The back half of a toy drone's tilting camera pod encloses the servo that turns it. With the origin on the tilt axis, x along the lens and y to the left, it meets the front half at x = 0 on a drum 22 mm high and 19.8 mm wide, where the front half has 1.1 mm holes at y = ±6.2, z = −6.1. The servo's body spans x = −10.4 to 3.2, y = −6.6 to 8.4 and z = ±3.2, with a 4.3 mm collar leaving on the left, where its square horn is held in a fixed saddle; on the right the pod turns in a 3.2 mm bearing that ends at y = −13.6, beside a wall at y = −12. A camera ribbon, 12.5 mm wide at its end and 6 mm along its neck, and the servo's lead leave at the back. The pod tilts 90° each way past a fixed edge 12.8 mm from the axis, which is open over y = ±5.2 to let the ribbon and the lead pass; 100,000 are made yearly.

The servo reaches 10.4 mm behind the axis and the fixed edge stands at 12.8, so the back is an ellipse that reaches 12.6 mm. With a 1.2 mm wall that leaves up to 1 mm behind the servo. ABS moulded along x suits the thin drum and its ribs.

Three ribs hold the servo's height, one below and two above. Two more end 0.15 mm from its right end, so it cannot slide out of its drive on the left.

The parting plane passes through the tilt axis, so this part carries half of the 3 mm pivot pin, with a shoulder that stops 0.25 mm before the wall.

The window is 13.1 mm wide low down, to thread the ribbon's end, and 7 mm wide above, where the neck settles and bends flatwise. Two screws enter through deep wells from behind and pull the halves together.

The model, in build123d:

```python
"""Pod rear."""

import math
from functools import cache
from build123d import *

WALL = 1.0
DRAFT = 0.7
FACET_Y = 13
POD_REAR = 12.6
POD_R = 11
POD_Y = 9.9
POD_WALL = 1.2
TRUNNION_D = 3
SADDLE_Y = 13.6
THRUST_D = 4
THRUST_Y = FACET_Y - WALL - 0.25
POD_SCREWS = [(6.2, -6.1), (-6.2, -6.1)]  # y, z
SERVO_T = 6.4
SERVO_Y = (-6.6, 8.4)
RIBBON_NECK = 6
RIBBON_TAIL = 12.5
SERVO_RIB_Y = 4.3
SERVO_STOP_Z = 2.3
CLEAR = 1.6
WELL = 3.1


def tan(degrees):
    return math.tan(math.radians(degrees))


def outline(corners):
    """A face through corners (x, y), rounded where a corner is (x, y, radius)."""
    points = [Vector(*c[:2]) for c in corners]
    if sum(a.cross(b).Z for a, b in zip(points, points[1:] + points[:1])) < 0:
        return outline(corners[::-1])
    turns = []
    for k, corner in enumerate(corners):
        at, radius = points[k], corner[2] if len(corner) > 2 else 0
        back, on = (points[k - 1] - at).normalized(), (points[(k + 1) % len(points)] - at).normalized()
        half = math.radians(back.get_angle(on)) / 2
        reach = radius / math.tan(half)
        turns.append((at + back * reach, at + (back + on).normalized() * (radius / math.sin(half) - radius), at + on * reach) if radius else (at,))
    edges = []
    for turn, following in zip(turns, turns[1:] + turns[:1]):
        if len(turn) > 1:
            edges.append(Edge.make_three_point_arc(*turn))
        if (following[0] - turn[-1]).length > 1e-6:
            edges.append(Edge.make_line(turn[-1], following[0]))
    return Face(Wire(edges))


def inset(corners, by):
    """The same outline, so much smaller all round."""
    points = [Vector(*c[:2]) for c in corners]
    way = 1 if sum(a.cross(b).Z for a, b in zip(points, points[1:] + points[:1])) > 0 else -1
    moved = []
    for k, corner in enumerate(corners):
        a, b = (points[k] - points[k - 1]).normalized(), (points[(k + 1) % len(points)] - points[k]).normalized()
        at = points[k] + Vector(-a.Y - b.Y, a.X + b.X) * (way * by / (1 + a.dot(b)))
        radius = max(corner[2] - math.copysign(1, way * a.cross(b).Z) * by, 0.2) if len(corner) > 2 and corner[2] else 0
        moved.append((at.X, at.Y, radius))
    return moved


def both_sides(half):
    """A whole outline from its right half."""
    return [*half, *[(-c[0], *c[1:]) for c in half[::-1]]]


def box(x0, x1, y0, y1, r=0):
    return [(x0, y0, r), (x1, y0, r), (x1, y1, r), (x0, y1, r)]


def slab(corners, z0, z1, draft=0, plane=Plane.XY):
    """An outline at z0, drawn to z1; with draft it narrows on the way."""
    start = Pos(0, 0, z0) * outline(corners)
    if not draft:
        return plane * Solid.extrude(start, (0, 0, z1 - z0))
    end = Pos(0, 0, z1) * outline(inset(corners, abs(z1 - z0) * tan(draft)))
    return plane * Solid.make_loft([start.outer_wire(), end.outer_wire()], ruled=True)


def across_x(corners, x0, x1, draft=0):
    """An outline (y, z), drawn from x0 to x1."""
    return slab(corners, x0, x1, draft, Plane.YZ)


def turned(corners, x=0, y=0, start=0, arc=360):
    """A section (radius, z) revolved about the upright through x, y."""
    return Pos(x, y) * Rot(0, 0, start) * Solid.revolve(Plane.XZ * outline(corners), arc, Axis.Z)


def post(x, y, z0, z1, d, draft=0):
    """A round boss or pin of diameter d at z0; with draft it thickens toward z1."""
    return turned([(0, z0), (d / 2, z0), (d / 2 + abs(z1 - z0) * tan(draft), z1), (0, z1)], x, y)


SUB, BOTH = Mode.SUBTRACT, Mode.INTERSECT
ALONG_X = Rot(0, 90, 0)
ALONG_Y = Rot(-90, 0, 0)


def pod_drum(reach, w=0):
    """Half of the drum, reaching that far forward or back, with draft on its two sides."""
    way, y = math.copysign(1, reach), POD_Y - w
    with BuildPart() as drum:
        with BuildSketch(Plane.XZ):
            Ellipse(abs(reach) - w, POD_R - w)
        extrude(amount=y + 1, both=True)
        add(slab([(-way * w, -y), (way * 15, 0.2 - y), (way * 15, y - 0.2), (-way * w, y)], -15, 15), mode=BOTH)
        rims = [e for e in drum.edges() if e.geom_type != GeomType.LINE and abs(e.center().X) > 1]
        if w:
            fillet(rims, w / 2)
        else:
            chamfer(rims, 0.5)
    return drum.part


def pod_pin(y, z, x0, x1, d, draft=0):
    return Pos(0, y, z) * ALONG_X * post(0, 0, x0, x1, d, draft)


def pod_trunnion(way):
    """Half of it, on the right side"""
    r = TRUNNION_D / 2
    section = [(0, 0.6 - POD_Y), (THRUST_D / 2, 0.6 - POD_Y), (THRUST_D / 2, -THRUST_Y), (r, -THRUST_Y), (r, -SADDLE_Y), (0, -SADDLE_Y)]
    return ALONG_Y * turned(section) & slab(box(0, way * 5, -20, 20), -5, 5)


def pod_collar():
    """The hole for the servo's collar, on the left side"""
    return ALONG_Y * post(0, 0, POD_Y - 2, POD_Y + 1, 4.4)


def pod_window():
    """In the pod's back. The ribbon's tail is threaded through the wide part and its neck lies in the upper one, so that tilting only bends it flatwise"""
    wide, narrow, low, high = RIBBON_TAIL / 2 + 0.3, RIBBON_NECK / 2 + 0.5, SERVO_STOP_Z - 0.8, SERVO_T / 2 + 1.8
    return across_x(both_sides([(wide, -low, 0.6), (wide, low, 0.6), (narrow, low, 0.6), (narrow, high, 0.6)]), 4 - POD_REAR, -POD_REAR - 1, DRAFT)


def pod_wells():
    return [across_x(box(y - WELL / 2, y + WELL / 2, -14, z + WELL / 2, WELL / 2 - 0.1), -WALL, -14, -1) for y, z in POD_SCREWS]


@cache
def make_pod_rear():
    with BuildPart() as room:
        add(pod_drum(-POD_REAR, POD_WALL))
        add([across_x(box(y - WELL / 2 - 1.1, y + WELL / 2 + 1.1, -16, z + WELL / 2 + 1.1, WELL / 2 + 1), 0, -14, -1) for y, z in POD_SCREWS], mode=SUB)
        add([across_x(box(y, 2.3 * y, -12, z + 1.5), 0, -14, -1) for y, z in POD_SCREWS], mode=SUB)
        # the servo lies between ribs, and two more behind its foot keep its horn in the saddle
        add([across_x(box(y - 0.5, y + 0.5, s * (SERVO_T / 2 + 0.2), s * 12), -1, -14, -DRAFT) for y, s in ((0, -1), (SERVO_RIB_Y, 1), (-SERVO_RIB_Y, 1))], mode=SUB)
        add([across_x(box(-POD_Y, SERVO_Y[0] - 0.15, s * SERVO_STOP_Z - 0.5, s * SERVO_STOP_Z + 0.5), -1, -14, -DRAFT) for s in (1, -1)], mode=SUB)
    with BuildPart() as pod:
        add(pod_drum(-POD_REAR))
        add(room.part, mode=SUB)
        add(pod_wells() + [pod_pin(y, z, 1, -2, CLEAR) for y, z in POD_SCREWS], mode=SUB)
        add([pod_window(), pod_collar()], mode=SUB)
        add(pod_trunnion(-1))
    return pod.part


result = make_pod_rear()
```
